Five a year of this cover keep rain off the batteries and electronics on a field robot, and it lifts straight off when a battery is hoisted out. Take the origin at the middle of the tray's underside, y lengthwise and z up. The tray's walls stand at x ±265 and reach z 165, and each has M6 nuts at y −660, 0 and 660, z 150. End frames close y ±695 to ±701; under the cover their rims stand at x ±262 and z 585, foam tape on them needs a 3 mm gap, and their upper corners are rounded to 52 mm. On the +x side a hinged door covers y 0 to 560 and z 180 to 530, with hinge screws at y 589, z 247, 283, 427 and 463. A 4.2 kg radio case hangs on that side by four M6 screws on 300 × 240 mm about y −490, z 365, with its leads entering at z 495. An M22 aerial stands on the roof at x −65, y −650.

One sheet bent over the top has no seam for rain to enter. I use 2 mm stainless 304, which needs no paint and so can be lifted on and off without chipping.

The two upper corners are rolled to 55 mm inside. That is concentric with the frames' 52 mm, so the foam is squeezed evenly all the way round. The sheet is 1,402 mm long and covers both end frames to their outer faces.

Its sides come down to z 135 and lap the tray's walls by 30 mm on the outside, so water runs off past the joint. Three M6 screws a side hold it, and with these out and the radio case's lead to the cabinet unplugged, it lifts straight up; the aerial's lead runs to the radio case and comes along. With door and radio case it weighs about 36 kg, and its lower edge, 1.7 m above the ground, must rise 450 mm to clear the end frames, so two people lift it, from platforms on both sides.

The door opening is 520 × 310 mm, 20 mm smaller than the door on every side, to leave a seat for a gasket. All holes for hinges, radio case, leads and aerial are cut in the flat sheet before it is rolled.

CAD program (CadQuery, mm):

```python
"""Cabinet cover."""

import cadquery as cq


def grid(xs, ys):
    return [(x, y) for x in xs for y in ys]


def shifted(points, by):
    return [(x + by[0], y + by[1]) for x, y in points]


def both(size):
    return (-size, size)


CLEAR = {3: 3.4, 4: 4.5, 6: 6.6, 8: 9, 10: 11, 12: 13.5, 14: 15.5}
PANEL_HOLE = 22.5
LEAD_HOLE = 20
HINGE_GAP = 2
HINGE_SCREWS = grid([-27], both(18))
CABINET_X = 265
CABINET_Y = 695
CABINET_H = 588
CABINET_R = 55
SKIN_T = 2
SKIN_LOW = 135
END_FRAME_T = 6
SKIN_SCREWS = grid((-660, 0, 660), [150])
HATCH = (20, 540, 200, 510)
HATCH_LAP = 20
HATCH_ZS = (265, 445)
HATCH_HINGES = grid([HATCH[1] + HATCH_LAP + HINGE_GAP], HATCH_ZS)
CASE_AT = (-490, 365)
CASE_HOLE = (-490, 495)
CASE_SCREWS = grid(both(150), both(120))
WHIP_AT = (-65, -650)


def block(x, top, radius):
    """A block from the skin's low edge up to top, with its long upper edges rounded."""
    return (
        cq.Workplane("XY", origin=(0, 0, SKIN_LOW))
        .box(2 * x, 2 * (CABINET_Y + END_FRAME_T), top - SKIN_LOW, centered=(True, True, False))
        .edges("|Y and >Z")
        .fillet(radius)
    )


HATCH_BOLTS = [(y - dy, z + dz) for y, z in HATCH_HINGES for dy, dz in HINGE_SCREWS]


def make_cabinet_cover():
    cover = block(CABINET_X + SKIN_T, CABINET_H + SKIN_T, CABINET_R + SKIN_T).cut(
        block(CABINET_X, CABINET_H, CABINET_R)
    )

    skin_holes = (
        cq.Workplane("YZ")
        .pushPoints(SKIN_SCREWS)
        .circle(CLEAR[6] / 2)
        .extrude(2 * CABINET_X, both=True)
    )
    side_holes = (
        cq.Workplane("YZ")
        .pushPoints(shifted(CASE_SCREWS, CASE_AT) + HATCH_BOLTS)
        .circle(CLEAR[6] / 2)
        .extrude(2 * CABINET_X)
    )
    lead_hole = cq.Workplane("YZ").moveTo(*CASE_HOLE).circle(LEAD_HOLE / 2).extrude(2 * CABINET_X)

    y0, y1, z0, z1 = HATCH
    hatch = (
        cq.Workplane("YZ")
        .moveTo((y0 + y1) / 2, (z0 + z1) / 2)
        .rect(y1 - y0, z1 - z0)
        .extrude(2 * CABINET_X)
        .edges("|X")
        .fillet(15)
    )
    whip_hole = (
        cq.Workplane("XY", origin=(0, 0, CABINET_H - 1))
        .moveTo(*WHIP_AT)
        .circle(PANEL_HOLE / 2)
        .extrude(SKIN_T + 2)
    )
    return cover.cut(skin_holes).cut(side_holes).cut(lead_hole).cut(hatch).cut(whip_hole)


result = make_cabinet_cover()
```
